In each foot of a driving toy, a small motor turns a nylon crown gear at right angles to its shaft. The first gear, on the motor's shaft, is wanted.

- Shaft: 2.0 mm, knurled, ending 9 mm from the motor's face. The crown's axis crosses the shaft's line 12 mm from that face.
- Crown: 28 teeth of module 0.5 and 20 degrees, between radii of 6.9 and 7.9 mm. Tooth tips lie 2.2 mm from the shaft's axis and roots 3.3 mm.
- The crown must turn once for 2.8 turns of the motor.
- Keep clear of the motor's mounting wall, which ends 10.7 mm from the crown's axis, and of the motor's bearing boss, 6.1 mm across, which ends 10.4 mm from it.
- Speed up to 8,800 rpm on a full battery; torque up to 0.0015 N m when a child forces the wheels.
- The gear must not slip on the shaft.
- 400,000 a year.

A ratio of 2.8 against 28 teeth fixes ten teeth. At 400,000 a year they are moulded, in acetal, which runs well against the nylon crown.

Ten standard teeth would be undercut at the root, so the profile is shifted outward by 0.4 module. That also leaves about 1.1 mm of wall between root and bore. The tip radius is 3.15 mm, 0.15 mm short of the crown's roots. Root corners are rounded to 0.15 mm.

Tooth load is small: 0.0015 N m at about 2.6 mm is 0.6 N.

The gear is 4.2 mm long although the crown's teeth are only 1 mm wide. The extra length grips the shaft and forgives the depth to which it is pressed. Set 2.2 mm off the motor's face, it covers 5.6 to 9.8 mm from the crown's axis, so it spans the teeth and clears the wall by 0.9 mm and the bearing boss by 0.6 mm.

The bore is 1.96 mm, a press of 0.04 mm, with a lead-in at one end. The shaft's knurl bites into it, so the gear doesn't hang on friction alone. Grip after ageing is to be tested.

CAD program (OpenSCAD, mm):

```openscad
// Motor pinion. z = 0 is the end with the lead-in, 2.2 mm off the motor's face; z runs along the shaft, away from the motor.

$fn = 96;

PRESS = 0.04;
MODULE = 0.5;
MOTOR_PINION_Z = 10;
SHIFT = 0.4;
BACKLASH = 0.1;
ROOT_R = 0.15;
TIP_R = 3.15;
PINION_L = 4.2;
MOTOR_SHAFT_D = 2;
ARC_STEPS = 16;

function degrees(radians) = radians * 180 / PI;

function polar(radius, angle) = radius * [cos(angle), sin(angle)];

function turned(p, angle) =
    [p.x * cos(angle) - p.y * sin(angle), p.x * sin(angle) + p.y * cos(angle)];

function angle_between(a, b) = atan2(cross(a, b), a * b);

// Points of an arc that turns by an angle on its way, positive to the left.
function arc(start, end, turn) =
    let (
        chord = end - start,
        centre = (start + end) / 2 + [-chord.y, chord.x] / (2 * tan(turn / 2))
    )
    [for (i = [0:ARC_STEPS]) centre + turned(start - centre, turn * i / ARC_STEPS)];

// A cored hole with a lead-in.
module bore(mouth, floor, d) {
    rotate_extrude()
        polygon([
            [0, mouth - 0.05],
            [(d + 0.7) / 2, mouth - 0.05],
            [d / 2, mouth + 0.3],
            [d / 2, floor],
            [0, floor]
        ]);
}

function involute(angle) = degrees(tan(angle)) - angle;

// Half the angle that a tooth takes up at a radius.
function half_tooth(teeth, radius) =
    let (
        base = MODULE * teeth / 2 * cos(20),
        thickness = MODULE * (PI / 2 + 2 * SHIFT * tan(20)) - BACKLASH / 2
    )
    degrees(thickness / (MODULE * teeth)) + involute(20) - involute(acos(min(base / radius, 1)));

function spot(teeth, radius, aside = 0) =
    polar(radius, half_tooth(teeth, radius) + degrees(aside / radius));

// One side of the tooth along x, from its tip to its root.
function flank(teeth) =
    let (
        pitch = MODULE * teeth / 2,
        root = pitch + MODULE * (SHIFT - 1.25),
        base = pitch * cos(20),
        top = spot(teeth, TIP_R),
        middle = spot(teeth, (base + TIP_R) / 2),
        bottom = spot(teeth, base),
        foot = spot(teeth, root + ROOT_R),
        end = spot(teeth, root, ROOT_R)
    )
    concat(
        arc(top, bottom, 2 * angle_between(middle - top, bottom - middle)),
        arc(foot, end, 2 * angle_between(foot - bottom, end - foot))
    );

// Involute teeth of 20 degrees with rounded roots; the first points along x.
module spur(teeth, height) {
    side = flank(teeth);
    last = len(side) - 1;
    tooth = concat(
        [for (i = [last:-1:0]) [side[i].x, -side[i].y]],
        side
    );
    linear_extrude(height)
        polygon([for (k = [0:teeth - 1]) for (p = tooth) turned(p, 360 * k / teeth)]);
}

difference() {
    spur(MOTOR_PINION_Z, PINION_L);
    bore(0, PINION_L + 1, MOTOR_SHAFT_D - PRESS);
}
```
